Sharp glass offcuts from a fibre cleaver are dropped into a container on the tool's side. Datum: tool's side face, on the container cover's hinge axis; x forward, y outward, z up.

- The face is a deck edge from z = -5 to 1, with M2 threads at x = -3.6 and 33, z = -2.5. Below it a slider passes at y = -6.5. Above its rear end a hinge bearing's flange, 8.1 mm across and centred at x = -10.9, z = 3.5, stands 0.3 mm out of the face.
- Bench at z = -29; reach out to y = 30 at most.
- Cover: lies at z = 0 over the whole rim. Its knuckles, 1.9 mm in radius, take y = 3.6 to 8 and 15.2 to 19.6. The 16 mm hinge pin has a 1.6 mm knurl at mid-length, to be held by the container.
- The cover's two sprung tongues, 5 mm wide at x = 22, carry nubs at z = -5.65 that reach 9 mm each side of y = 10.75. They need something to snap under.
- The container must lift off upward with its screws only slackened.
- 20 N down on its middle. 4,000 a year.

A thin-walled tub with a hinge and snaps suits moulding, and ABS is tough enough to be knocked about. The walls are 1.5 mm and taper by 2.5°, so the tub leaves the mould easily. It opens 22.3 x 18.5 mm at the rim, is 22.5 mm deep inside, and ends 5 mm above the bench.

A 44 mm strap, 3 mm thick at the screws, lies on the deck's edge. Its screw slots are open below: slacken the screws by two turns, draw the box out by 0.5 mm so that the strap's rear end clears the hinge bearing's flange, and it lifts off, while a push down rests on the screws. With 20 N at the middle the strap heels on its lower edge, 2.2 mm under the screws: 20 x 10.75 / 2.2 = 98 N over two screws. Beside them the strap sees about 40 MPa, near the yield of ABS, so this load is to be tested.

A knuckle 6.8 mm long grips the pin's knurl in a 1.5 mm hole, and its square corner stops the open cover. Inside each flank a rounded bead overlaps the cover's nub by 0.25 mm.

CAD program (CadQuery, mm):

```python
"""Scrap box."""

from math import radians, tan
import cadquery as cq

DRAFT = 0.5  # degrees, on the strap
PIN_D = 1.5
BOX_REAR, BOX_FRONT, BOX_W, BOX_DEPTH, BOX_WALL, BOX_TAPER, BOX_R, BOX_HEEL = 2.1, 27.4, 21.5, 24, 1.5, 2.5, 2, 6
STRAP_REAR, STRAP_FRONT, STRAP_LOW, STRAP_TOP, STRAP_T = -7.5, 36.5, -4.7, 1, 3
BOX_SCREWS, BOX_SCREW_Z = [-3.6, 33], -2.5
BOX_KNUCKLE_R = 1.9
BOX_PIN_Y = 11.6
BOX_KNUCKLE_L = 6.8
COVER_GAP = 0.2
TONGUE_X = 22
TONGUE_W = 5
NUB_Z, BEAD_Z, BEAD_R, BEAD_H = -5.65, -5, 0.5, 0.25
TONGUE_Y = BOX_W / 2 - BOX_WALL + NUB_Z * tan(radians(BOX_TAPER)) - BEAD_H  # from the box's middle to a tongue's face and a bead's crest
SIDES = (-1, 1)


def span(x0, x1, y0, y1):
    """Rectangle between its limits."""
    return cq.Workplane("XY").moveTo((x0 + x1) / 2, (y0 + y1) / 2).rect(x1 - x0, y1 - y0)


def tub(inset):
    """The scrap box's outside, or its inside."""
    middle = (BOX_REAR + BOX_FRONT) / 2

    def rounded(edge):
        """All edges below the rim, but not the two along the heel."""
        c = edge.Center()
        return c.z < -1 and (abs(c.x - middle) > 1 or c.y < BOX_W / 2)

    return (
        span(BOX_REAR + inset, BOX_FRONT - inset, inset, BOX_W - inset)
        .extrude(inset - BOX_DEPTH, taper=BOX_TAPER)
        .faces("<Z")
        .edges(">Y")
        .fillet(BOX_HEEL - inset)
        .edges()
        .filter(rounded)
        .fillet(BOX_R - inset)
    )


outside, inside = tub(0), tub(BOX_WALL)
box = outside
for height, thickness in (STRAP_LOW, STRAP_T), (STRAP_TOP, BOX_WALL):  # the strap that is screwed to the deck's edge
    box = box.union(span(STRAP_REAR, STRAP_FRONT, 0, thickness).extrude(height, taper=DRAFT))

# the cover lies on the rim all round
box = box.cut(span(BOX_REAR - COVER_GAP, BOX_FRONT + COVER_GAP, 0, BOX_WALL).extrude(STRAP_TOP))
box = box.cut(inside)

beads = (  # beads for the cover's tongues
    cq.Workplane("YZ", origin=(TONGUE_X, 0, 0))
    .pushPoints([(BOX_W / 2 + s * (TONGUE_Y + BEAD_R), BEAD_Z) for s in SIDES])
    .circle(BEAD_R)
    .extrude((TONGUE_W + 1) / 2, both=True)
)
box = box.union(beads)

slots = (
    cq.Workplane("XZ")
    .pushPoints([(x, (BOX_SCREW_Z + STRAP_LOW) / 2) for x in BOX_SCREWS])
    .slot2D(BOX_SCREW_Z - STRAP_LOW + 2.2, 2.2, 90)
    .extrude(-STRAP_T)
)
box = box.cut(slots)

knuckle = (  # the knuckle's square corner stops the open cover
    cq.Workplane("XZ", origin=(0, BOX_PIN_Y, 0))
    .moveTo(-BOX_KNUCKLE_R, 0)
    .lineTo(-BOX_KNUCKLE_R, BOX_KNUCKLE_R)
    .lineTo(0, BOX_KNUCKLE_R)
    .tangentArcPoint((BOX_KNUCKLE_R, 0), relative=False)
    .lineTo(BOX_REAR + BOX_WALL / 2, 0)
    .lineTo(BOX_REAR + BOX_WALL / 2, -BOX_KNUCKLE_R)
    .lineTo(0, -BOX_KNUCKLE_R)
    .tangentArcPoint((-BOX_KNUCKLE_R, 0), relative=False)
    .close()
    .moveTo(0, 0)
    .circle(PIN_D / 2)
    .extrude(BOX_KNUCKLE_L / 2, both=True)
)
box = box.union(knuckle)

result = box
```
